Turns the propeller shaft of a small drone.

- Datum: top of the shaft's 4.3 mm collar, on the shaft's axis.
- Shaft: 2.98 mm, knurled from 1.4 to 8.4 mm above the datum.
- Upper bearing: inner ring 4.3 mm outside, underside at 13.9 mm. The outer ring's face starts at 5.6 mm, and the shield between them lies 0.25 mm back. The gear keeps ring and collar apart under the propeller nut's clamp.
- Pinion: brass, 12 teeth, module 0.4, 20°, shifted +0.3, at 19.25 mm centres, spanning 2 to 7 mm. Ratio 7:1.
- Below lies a motor screw with a 4 mm head, 13.1 mm from the axis. It must be removable with the gear in place.
- Torque 0.035 N m continuous, 0.045 at full thrust, 0.095 for 0.2 s if the rotor is blocked; up to 4,800 rpm, dry, open to the air.
- 120,000 a year.

Tooth load is only 0.045/0.0168 = 2.7 N, or 0.095/0.0168 = 5.7 N with the rotor blocked. With a form factor of 0.4 that is 5.7/(3 × 0.4 × 0.4) = 12 MPa at the tooth's root, little for acetal, and the mesh gets no grease, so moulded acetal suits it. Seven times 12 gives 84 teeth. A shift of −0.3 balances the pinion's and keeps the centre distance.

The teeth are 3 mm wide and lie well within the pinion's length. A 1.2 mm web joins them to a hub that runs the full 13.9 mm from collar to bearing, so the gear is also the spacer in the clamped stack. The hub narrows to 4.7 mm at both ends, so that it bears on the inner ring and not on the outer one.

Six 4.3 mm holes on the screw's radius let head and driver through, and their even spacing keeps the wheel balanced.

The mould is fed evenly by a gate on the hub's end. Finishing the bore to 2.93 mm, tight on the knurl, with a 3.5 mm lead-in, also removes that gate.

CAD program (CadQuery, mm):

```python
"""Main gear, the same way up as in the brief. The brief's datum, the top of the shaft's collar, lies at z = 10.6."""

import math
import cadquery as cq

KEY_HOLE_D = 4.3  # over the motor's inner screw
MODULE, PINION_TEETH, WHEEL_TEETH, SHIFT, BACKLASH = 0.4, 12, 84, 0.3, 0.05
MOTOR_X = MODULE * (PINION_TEETH + WHEEL_TEETH) / 2 + 0.05
MOTOR_HOLES = 12.3
MOTOR_SCREWS = [(MOTOR_X + side * MOTOR_HOLES / 2, 0) for side in (-1, 1)]
WHEEL_Z, WHEEL_BORE, WHEEL_LEAD_IN = (13.5, 16.5), 2.93, 3.5
BEARING_W = 3
INNER_RING_D = 4.3
LOWER_BEARING_Z, UPPER_BEARING_Z = 6.3, 24.5
BEARING_FLOAT = 0.3
SHAFT_COLLAR_Z = LOWER_BEARING_Z + BEARING_W + BEARING_FLOAT  # the shaft's collar stands clear of the lower bearing
WHEEL_FOOT = SHAFT_COLLAR_Z + 1


def slope(degrees):
    return math.tan(math.radians(degrees))


def turned(profile):
    """A solid of revolution from (radius, place along the axis) corners."""
    return cq.Workplane("XZ").polyline(profile).close().revolve(360, (0, 0, 0), (0, 1, 0))


def gear_outline(teeth, shift, z):
    """Involute teeth of 20 degrees, with one on +x."""
    pitch, pressure = MODULE * teeth / 2, math.radians(20)
    base, tip, root = pitch * math.cos(pressure), pitch + MODULE * (1 + shift), pitch + MODULE * (shift - 1.25)
    involute = lambda a: math.tan(a) - a
    thick = MODULE * (math.pi / 2 + 2 * shift * math.tan(pressure)) - BACKLASH
    half = lambda r: thick / (2 * pitch) + involute(pressure) - involute(math.acos(min(base / r, 1)))
    middle = (root + tip) / 2

    def spot(r, side, k):
        angle = 2 * math.pi * k / teeth + side * half(r)
        return r * math.cos(angle), r * math.sin(angle)

    outline = cq.Workplane("XY", origin=(0, 0, z)).moveTo(*spot(root, -1, 0))
    for k in range(teeth):
        gap = 2 * math.pi * (k + 0.5) / teeth
        outline = (
            outline.threePointArc(spot(middle, -1, k), spot(tip, -1, k))
            .threePointArc(spot(tip, 0, k), spot(tip, 1, k))
            .threePointArc(spot(middle, 1, k), spot(root, 1, k))
            .threePointArc((root * math.cos(gap), root * math.sin(gap)), spot(root, -1, (k + 1) % teeth))
        )
    return outline.close()


low, high = WHEEL_Z
foot, top, web, end = WHEEL_FOOT, UPPER_BEARING_Z, 1.2, INNER_RING_D / 2 + 0.2
bore = WHEEL_BORE / 2

recess_r = (MODULE * WHEEL_TEETH - 5) / 2
recess = turned([(0, low + web), (recess_r, low + web), (recess_r + (high - low - web) * slope(2), high), (0, high)])

# the motor's inner screw and its driver pass here
key_holes = (
    cq.Workplane("XY")
    .polarArray(MOTOR_SCREWS[0][0], 0, 360, 6)
    .circle(KEY_HOLE_D / 2)
    .extrude(20)
)

hub = turned([(0, foot), (end, foot), (3.1, foot + 0.8), (3.2, low), (3.2, low + web), (3, top - 0.6), (end, top), (0, top)])

# tight on the shaft's knurl
shaft_hole = turned([(0, foot), (WHEEL_LEAD_IN / 2, foot), (bore, foot + WHEEL_LEAD_IN / 2 - bore), (bore, top), (0, top)])

result = (
    gear_outline(WHEEL_TEETH, -SHIFT, low)
    .extrude(high - low)
    .cut(recess)
    .cut(key_holes)
    .union(hub)
    .cut(shaft_hole)
)
```
